Design the link between a robot's shoulder and elbow axes, 250 mm apart. Datum: shoulder axis and middle plane; x up the arm, y across.

Shoulder end: it turns between faces at y ±73.5. At +y it takes a reducer output: face at y 62, Ø70, sixteen M3 and four 3 mm spring pins on a 62 circle, and a Ø50 boss that stands 13.5 mm further in. At −y it takes a 55 × 72 × 9 bearing, outer face at y −70.

Elbow end: a 139 mm wide elbow turns inside it. A reducer flange (Ø80, pilot 66, twelve M3 on 74) seats at y 77, and a bearing hub with the same pilot at y −77. The elbow's motor, 40 mm square and 120 long, lies across at x 106 with its flange at y 77. It hangs on a plate of 42 × 66 mm, held by four M3, and shifts 1.5 mm each way along x to tension its belt. Belts and cables run outside, under covers.

The forearm folds in to 141° from straight, its belly 49 mm from the elbow axis. Backward the elbow turns to 52°; just beyond, a lug on its −y hub must meet a stop on the arm. The solder spool on the elbow then comes down behind the arm, its rim 50 mm from the same axis. A hard stop gives 175 N m. 300 a year, indoors.

The elbow turns inside and the drives sit outside, so the link is a hollow barrel below and a fork above. From solid it would start as a block of about 355 × 115 × 186 mm, some 20 kg. I cast it in A356 sand moulds round two cores, machine it from both sides and paint it.

The barrel is 144 mm wide, 1.5 mm clear of each shoulder face. The fork's gap is 142 mm, which gives the elbow the same. Its floor lies 140 mm up, scooped and bevelled for the folded forearm in front and the spool behind. Walls are about 4.5 mm, but 5.5 mm at the barrel's sides and 10.5 to 12 mm round the motor's window.

Each tine is a web at least 6 mm thick and 91 mm deep at its root. A hard stop can load one tine alone, through the reducer at +y or the stop lug at −y. It then sees 175,000 / (6 × 91² / 6) = 21 MPa, so casting and stiffness set the wall, not strength. Raised rims at y ±93 carry the covers and stiffen the webs. The motor's window is milled, because it must clear the motor closely while the belt is tensioned.

The part in FreeCAD (millimetres):

```python
"""Upper arm. The origin is the brief's, but z runs up the arm (the brief's x), y across toward the belts, and x forward.
J2 is the shoulder axis, J3 the elbow axis."""

import FreeCAD as App
import Part
from FreeCAD import Vector
from math import acos, atan2, cos, pi, radians, sin, tan

UPPER_ARM = 250
J3_RANGE = (-52, 141)
X, Y, Z = Vector(1, 0, 0), Vector(0, 1, 0), Vector(0, 0, 1)
SIDES = (1, -1)
DRAFT = tan(radians(1.2))
STOCK = 1.5
CAST_WALL = 4.5
LEAD_IN = 0.4
PRESS = 0.02
PITCH = {2.5: 0.45, 3: 0.5, 4: 0.7, 5: 0.8, 6: 1.0, 8: 1.25, 9: 0.75, 10: 1.5, 12: 1.0}  # M9 and M12 are fine
TAP_DRILL = {2.5: 2.05, 3: 2.5, 4: 3.3, 5: 4.2, 6: 5.0, 8: 6.8, 9: 8.25, 10: 8.5, 12: 11}
CLEAR = {2.5: 2.9, 3: 3.4, 4: 4.5, 5: 5.5, 6: 6.6, 10: 11}
MARK = 3.6


def pos(x, y, z=0):
    return App.Placement(Vector(x, y, z), App.Rotation())


def rot(axis, angle):
    return App.Placement(Vector(0, 0, 0), App.Rotation(axis, angle))


def seat(origin, out, along=None):
    """A place on a face: z points out of it."""
    if along is None:
        along = Y if abs(out.x) > 0.9 else X
    return App.Placement(Vector(*origin), App.Rotation(along, out.cross(along), out, "ZXY"))


def spots(place, points):
    return [place * pos(*p) for p in points]


def circle_of(d, count, start=0.0):
    return [(d / 2 * cos(a), d / 2 * sin(a)) for a in (radians(start + 360 * k / count) for k in range(count))]


def both(*points):
    """Each point and its mirror image across the x axis."""
    return [(x, s * y) for x, y in points for s in SIDES]


def corners(x, y):
    return both((x, y), (-x, y))


def wrap(circles, inset=0.0):
    """The outline drawn taut, anticlockwise, round circles (x, y, r); a negative r is a hollow bend."""
    rounds = [(Vector(x, y, 0), r - inset, r > 0) for x, y, r in circles]
    normals = [atan2((b - a).y, (b - a).x) - acos((ra - rb) / (b - a).Length) for (a, ra, _), (b, rb, _) in zip(rounds, rounds[1:] + rounds[:1])]
    arcs = []
    for k, (centre, r, convex) in enumerate(rounds):
        sweep = (normals[k] - normals[k - 1]) % (2 * pi) - (0 if convex else 2 * pi)
        arcs.append([centre + Vector(cos(a), sin(a), 0) * r for a in (normals[k - 1] + sweep * t for t in (0, 0.5, 1))])
    edges = []
    for arc, after in zip(arcs, arcs[1:] + arcs[:1]):
        edges += [Part.Arc(*arc).toShape(), Part.LineSegment(arc[2], after[0]).toShape()]
    return Part.Wire(edges)


def oblong(x0, x1, y0, y1, r):
    return [(x0 + r, y0 + r, r), (x1 - r, y0 + r, r), (x1 - r, y1 - r, r), (x0 + r, y1 - r, r)]


def mirrored(half):
    """An outline from its circles below the x axis, listed toward +x."""
    return half + [(x, -y, r) for x, y, r in reversed(half) if y]


def slab(circles, stations, place, radii=()):
    """A solid through one outline at stations (height, inset); radii round its edges, from the first station on."""
    solid = Part.makeLoft([wrap(circles, inset).translated(Vector(0, 0, h)) for h, inset in stations], True, True)
    for (h, _), r in reversed(list(zip(stations, radii))):
        if r:
            solid = solid.makeFillet(r, edges_on(solid, h))
    return solid.transformed(place.toMatrix())


def cone(place, d, low, high):
    """A round boss or core with draft, d across at its high end."""
    solid = Part.makeCone(d / 2 + (high - low) * DRAFT, d / 2, high - low, Vector(0, 0, low))
    return solid.transformed(place.toMatrix())


def lathe(profile, place):
    """Revolves a profile of (diameter, z) points about z."""
    points = [Vector(d / 2, 0, z) for d, z in profile]
    outline = Part.makePolygon(points + points[:1])
    return Part.Face(outline).revolve(Vector(0, 0, 0), Z, 360).transformed(place.toMatrix())


def bore(places, d, depth, above=0.0):
    drill = Part.makeCylinder(d / 2, depth + above, Vector(0, 0, -depth))
    return Part.makeCompound([drill.transformed(p.toMatrix()) for p in places])


def tap(places, size, depth, blind=True):
    """Threaded holes; a blind one is drilled three pitches deeper."""
    holes = [bore(places, size, depth)]
    if blind:
        holes.append(bore(places, TAP_DRILL[size], depth + 3 * PITCH[size]))
    return holes


def pocket(circles, place, height, inset=0.0):
    """All that stands above the place within the outline."""
    return Part.Face(wrap(circles, inset)).extrude(Vector(0, 0, height)).transformed(place.toMatrix())


def edges_on(shape, height):
    """The edges that lie in one plane across z."""
    return [e for e in shape.Edges
            if all(abs(e.valueAt(e.FirstParameter + t * (e.LastParameter - e.FirstParameter)).z - height) < 1e-3 for t in (0, 0.3, 1))]


HAT_20 = {"screw": 3, "spline": 70, "depth": 17, "out_circle": 62, "boss": 50}
HAT_17 = {"ring": 80, "pilot": 66, "ring_circle": 74, "screw": 3}
OUTPUT_SCREWS, BOSS_ROOM = 16, 1
J2_PIN = (3, 12)
J3_CENTRES = 144
SMALL_SEAT = oblong(-23, 23, -34, 34, 5.5)
SMALL_SLOTS = corners(13, 27.5)
J3_WINDOW, WINDOW_DEEP = oblong(-22.8, 22.8, -21.5, 21.5, 5.5), 16


def ring_holes(hat, place, count=12):
    return spots(place, circle_of(hat["ring_circle"], count, 15))


def output_holes(hat, place):
    return spots(place, circle_of(hat["out_circle"], OUTPUT_SCREWS, 180 / OUTPUT_SCREWS))


def pin_holes(circle, place):
    return spots(place, circle_of(circle, 4))


SHOULDER_WEB = 79
BARREL = 59
ARM_OUTLINE = mirrored([(0, 0, BARREL - 1.5), (104, -344.5, -300), (UPPER_ARM, 0, 48)])  # from J2 to J3
TIE_SCREW = (0, 16)


def rim_pocket(circles, screws, place, depth, boss):
    """A side pocket behind a cover, less the bosses for the cover's screws."""
    hollow = slab(circles, [(-depth, CAST_WALL - 0.5 + depth * DRAFT), (STOCK + 1, CAST_WALL - 0.5)], place, (2.2,))
    return hollow.cut([cone(p, boss, -depth - 1, STOCK + 2) for p in spots(place, screws)])


def reducer_seat(hat, place, side):
    """Spot face, pilot bore and bolt circle for a reducer (side 1) or a bearing hub."""
    pilot = hat["pilot"]
    return [
        bore([place], hat["ring"] + 1, 0, above=20),
        bore([place], pilot, 8),
        lathe([(0, 0), (pilot + 2 * LEAD_IN, 0), (pilot, -LEAD_IN), (0, -LEAD_IN)], place),
        *tap(ring_holes(hat, place, 12 if side > 0 else 6), hat["screw"], 7, blind=False),
    ]


ARM_HALF = 72
ARM_GAP = 71
ARM_WEB = 77
ARM_RIM = 93
ARM_DEPTH, ARM_FLOOR, SCOOP_AT, SCOOP_WAIST, SCOOP_SWEEP = 44, 140, (126.5, 164), 104.5, 200
UP_ARM = seat((0, 0, 0), Y, Z)  # x up the arm, z toward the belt side
ARM_LOBES = mirrored([(103, 0, 40), (95, -15, 28.5), (178, -342.5, -299), (UPPER_ARM, 0, 48)])
ARM_SCREWS = both((125, 39.5), (UPPER_ARM - 4, 44))
ARM_SPRUE = 147
ARM_MARKS = [seat((ARM_DEPTH, s * 80, 97), X) for s in SIDES] + [seat((BARREL - 1, -62, 0), X), pos(0, -ARM_GAP - 3.5, UPPER_ARM + 48)]
ARM_PLUG = seat((40, ARM_HALF, 60), Y)  # a set screw fills the seat for J2's zeroing gauge
TINE = 48.5
TUBE_GUIDES = [pos(0, ARM_GAP + 3.7, UPPER_ARM) * rot(Y, -a) * pos(0, 0, TINE) for a in (0, 50)]
J2_FACE = SHOULDER_WEB - HAT_20["depth"]
HUB_SEAT, BEARING_FACE = 55, 70  # where the output screws bear; the outer face of the support bearings
J2_BEARING = (55, 72, 9)
FLOOR_BEVELS, BEVEL_HALF = {1: J3_RANGE[1] + 1.5, -1: 145}, 66
TINE_LUG, TINE_LUG_FACE, TINE_LUG_ANGLE = oblong(41, 50, -14, 14, 3), 62, 137  # forward from straight


def arm_side(side, y, z=0):
    """On a side of the upper arm, x up the arm."""
    return seat((0, side * y, z), Y * side, Z)


ARM_TIE = arm_side(-1, ARM_WEB + STOCK, 150)


def arm_scoop(grow=0.0):
    """What the elbow sweeps with the folded forearm in front and the spool behind: the fork's gap, and a scoop and a bevel on each side."""
    gap = pocket(oblong(-ARM_GAP, ARM_GAP, ARM_FLOOR, 400, 26), seat((-70, 0, 0), X), 140, -grow)
    for s in SIDES:
        turn = rot(Z, 90 - 90 * s)
        rim = [Vector(SCOOP_WAIST - SCOOP_SWEEP + (SCOOP_SWEEP + grow) * cos(radians(a)), 0, (SCOOP_SWEEP + grow) * sin(radians(a))) for a in (-38, -15, 8)]
        back = Part.makePolygon([rim[2], Vector(0, 0, rim[2].z), Vector(0, 0, rim[0].z), rim[0]])
        section = Part.Wire([Part.Arc(*rim).toShape(), *back.Edges])
        scoop = Part.Face(section).revolve(Vector(0, 0, 0), Z, 360)
        gap = gap.fuse(scoop.transformed((turn * pos(SCOOP_AT[0], 0, SCOOP_AT[1])).toMatrix()))
        folded = turn * pos(0, 0, UPPER_ARM) * rot(Y, FLOOR_BEVELS[s] - 90) * seat((0, 0, 0), X)
        gap = gap.fuse(pocket(oblong(-BEVEL_HALF, BEVEL_HALF, FORE_BELLY, 0, 20), folded, 160, -grow))
    room = Part.makeBox(150, 2 * (ARM_GAP + grow) + 0.2, 400, Vector(-75, -ARM_GAP - grow - 0.1, 0))
    return gap.common(room).removeSplitter()


def arm_outside():
    casting = slab(ARM_OUTLINE, [(-ARM_RIM - STOCK, 0), (0, -ARM_RIM * DRAFT), (ARM_RIM + STOCK, 0)], UP_ARM)
    for s in SIDES:
        lobe = cone(arm_side(s, 0, 114), 104, ARM_HALF - 1, ARM_RIM + 4)
        beside = Part.makeBox(180, 180, 30, Vector(-70, -90, 0)).transformed(arm_side(s, ARM_HALF).toMatrix())
        casting = casting.cut(beside.cut(lobe))
        casting = casting.cut(rim_pocket(ARM_LOBES, ARM_SCREWS, arm_side(s, ARM_RIM), ARM_RIM - ARM_WEB - STOCK, 8))
    return casting


def arm_room():
    """The core, with prints through both hubs and both motor windows."""
    inner = ARM_HALF - 5.5
    core = slab(ARM_OUTLINE, [(-inner, CAST_WALL - 0.5), (0, CAST_WALL - 0.5 - inner * DRAFT), (inner, CAST_WALL - 0.5)], UP_ARM, (3, 0, 3))
    core = core.cut(Part.makeBox(200, 200, 200, Vector(-100, -100, ARM_FLOOR + 6)))
    core = core.cut(arm_scoop(CAST_WALL))
    core = core.cut(cone(arm_side(-1, -80), 84, 0, 80 - HUB_SEAT + STOCK))
    core = core.cut(cone(arm_side(1, -80), 84, 0, 22))
    core = core.fuse(cone(arm_side(1, 0), HAT_20["boss"] - 4, 0, 100))
    core = core.fuse(cone(arm_side(-1, 0), J2_BEARING[1] - 10, 0, 100))
    core = core.fuse(slab(J3_WINDOW, [(-105, 1.7), (-ARM_WEB - 2, 0.5), (0, -1), (inner - 7, -0.8), (inner - 1, STOCK), (105, STOCK + 0.8)], arm_side(1, 0, UPPER_ARM - J3_CENTRES)))
    return core.removeSplitter()


def arm_fork():
    """The core between the tines, with prints through both J3 bores."""
    lug = arm_side(1, -TINE_LUG_FACE, UPPER_ARM) * rot(Z, TINE_LUG_ANGLE)
    core = arm_scoop().cut(slab(TINE_LUG, [(-20, -20 * DRAFT), (0, 0)], lug))
    # round the lug's root, where it meets the tine
    root = lug.multVec(Vector(45.5, 0, TINE_LUG_FACE - ARM_GAP))
    core = core.makeFillet(2, [e for e in core.Edges
                               if (e.CenterOfMass - root).Length < 16 and all(abs(v.Y + ARM_GAP) < 1e-3 for v in e.Vertexes)])
    for s in SIDES:
        core = core.fuse(cone(arm_side(s, ARM_GAP - 5, UPPER_ARM), HAT_17["pilot"] - 6, 0, 42))
    return core.removeSplitter()


def joint_bores(hat, bearing, drive, support, face, half):
    """The output's seat on one side of a link and the support bearing's on the other; both places lie on the middle plane."""
    spline = hat["spline"]
    d, bottom = bearing[1] - PRESS, BEARING_FACE - bearing[2]
    return [
        lathe([(0, face), (spline, face), (spline, half - LEAD_IN), (spline + 2 * LEAD_IN, half), (spline + 2 * LEAD_IN, half + 2), (0, half + 2)], drive),
        bore([drive * pos(0, 0, face)], hat["boss"] + BOSS_ROOM, 12),
        bore([drive * pos(0, 0, HUB_SEAT)], hat["out_circle"] + 7, 4),
        bore(output_holes(hat, drive * pos(0, 0, face)), CLEAR[hat["screw"]], face - HUB_SEAT),
        lathe([(0, 45), (d - 4, 45), (d - 4, bottom), (d, bottom), (d, half - LEAD_IN), (d + 2 * LEAD_IN, half), (d + 2 * LEAD_IN, half + 2), (0, half + 2)], support),
    ]


FORE_BELLY = -49

part = arm_outside().cut(arm_fork()).cut(arm_room())

cuts = joint_bores(HAT_20, J2_BEARING, arm_side(1, 0), arm_side(-1, 0), J2_FACE, ARM_HALF)
cuts.append(bore(pin_holes(HAT_20["out_circle"], arm_side(1, J2_FACE)), J2_PIN[0], J2_FACE - HUB_SEAT))
for s in SIDES:
    rim = arm_side(s, ARM_RIM)
    cuts.append(pocket(oblong(40, 320, -70, 70, 5), rim, 5))
    cuts += tap(spots(rim, ARM_SCREWS), 3, 7)
    cuts += reducer_seat(HAT_17, arm_side(s, ARM_WEB, UPPER_ARM), s)
motor = arm_side(1, ARM_WEB, UPPER_ARM - J3_CENTRES)
cuts.append(pocket(SMALL_SEAT, motor, 20))
cuts.append(pocket(J3_WINDOW, motor * pos(0, 0, -WINDOW_DEEP), WINDOW_DEEP))
cuts += tap(spots(motor, SMALL_SLOTS), 3, 7)
cuts.append(bore([arm_side(1, ARM_WEB, ARM_SPRUE)], 32, 0, above=5))  # where the sprue stood
cuts += tap(spots(ARM_TIE, [TIE_SCREW]), 3, 6.5)
cuts.append(bore(ARM_MARKS, MARK, 2, above=2))
cuts += tap([ARM_PLUG], 5, 6, blind=False)
cuts += tap(TUBE_GUIDES, 3, 6)

for tool in cuts:
    part = part.cut(tool)

result = part.removeSplitter()
Part.show(result)
```
